The electronics of a wafer lift hang on the side of its motor frame, but the two hole patterns don't match. This part joins them. With the lowest left frame hole as zero, the frame has M2.5 threads at x = 0 and 100.15, y = 0 and 48.7 mm. The electronics sit on four round posts, tapped M2.5, at x = 0 and 103.6, y = 12.7 and 41.2 mm.

Round spacers on the frame screws, 9.5 mm across, hold this part 3.2 mm off the frame. That is all the free depth on this side, and two of the posts lie right over the frame's wall. A wire bundle runs along the top, about 61 mm up, and must be tied down at x = 57 and 77 so that a tug on it goes no further. The load is about 0.4 kg, with motor vibration, in a cleanroom. 300 a year.

Both patterns fit on one flat sheet, 114 x 66.1 mm, which leaves at least 5 mm from any hole's centre to an edge. Laser cutting gives the outline, and the round holes are drilled in a jig.

The post screws go in from the frame side, where a 2.5 mm high head would leave only 0.7 mm to the wall. They are countersunk, and this sets the thickness. In 2.5 mm of 6061 an M2.5 countersink takes 1.4 mm and leaves a 1.1 mm land, so the head doesn't pull into a knife edge. The 4 N load needs no more. The frame screws have plain 2.9 mm holes.

For the wires I cut two slots of 5.5 x 3 mm near the top edge and leave a 3.3 mm bar above each. A tie goes through the slot and round the bar, with no extra part. Tumbling rounds the laser edges so that they don't cut the ties, and the corners are chamfered 3.3 mm. The plate stays bare.

The part in OpenSCAD (millimetres):

```openscad
// Adapter plate, seen from the electronics' side; z = 0 is the face toward the frame.
// The lowest left frame hole, the brief's zero, is at x = 15.175, y = 144.3.

$fn = 96;

CLEAR = 2.9;  // clearance hole of an M2.5 screw
HEAD_Y = [12, 118.5];
HEAD_WALL = 6.35;
WALL_Y = [HEAD_Y[0] + HEAD_WALL / 2, HEAD_Y[1] - HEAD_WALL / 2];
ADAPTER_SCREWS = [for (y = WALL_Y, z = [144.3, 193]) [y, z]];
ADAPTER_T = 2.5;
ADAPTER_Y = [10, 124];
ADAPTER_Z = [137.2, 203.3];
ADAPTER_CHAMFER = 3.3;
DRIVER_Y = 67;
STANDOFFS = [for (dy = [-51.8, 51.8], z = [157, 185.5]) [DRIVER_Y + dy, z]];
// ties pass these slots and go round the adapter plate's top edge
TIE_SLOT = [5.5, 3];
TIE_BAR = 3.3;
TIE_SLOTS_Y = [72, 92];
eps = 0.01;

module chamfered_rectangle(size, c) {
    hull() {
        translate([c, 0]) square([size[0] - 2 * c, size[1]]);
        translate([0, c]) square([size[0], size[1] - 2 * c]);
    }
}

module slot(size) {
    hull()
        for (side = [-1, 1])
            translate([side * (size[0] - size[1]) / 2, 0])
                circle(d = size[1]);
}

module bore(d, depth) {
    translate([0, 0, -eps])
        cylinder(d = d, h = depth + 2 * eps);
}

module countersink(d, thickness) {
    r = 1.12 * d + 0.05;
    bore(CLEAR, thickness);
    // 90 degree cone, widened below the face by eps
    translate([0, 0, -eps])
        cylinder(r1 = r + eps, r2 = 0, h = r + eps);
}

module outline() {
    difference() {
        translate([ADAPTER_Y[0], ADAPTER_Z[0]])
            chamfered_rectangle(
                [ADAPTER_Y[1] - ADAPTER_Y[0], ADAPTER_Z[1] - ADAPTER_Z[0]],
                ADAPTER_CHAMFER
            );
        for (y = TIE_SLOTS_Y)
            translate([y, ADAPTER_Z[1] - TIE_BAR - TIE_SLOT[1] / 2])
                slot(TIE_SLOT);
    }
}

module plate() {
    difference() {
        linear_extrude(height = ADAPTER_T) outline();
        for (p = ADAPTER_SCREWS)
            translate(p) bore(CLEAR, ADAPTER_T);
        for (p = STANDOFFS)
            translate(p) countersink(2.5, ADAPTER_T);
    }
}

plate();
```
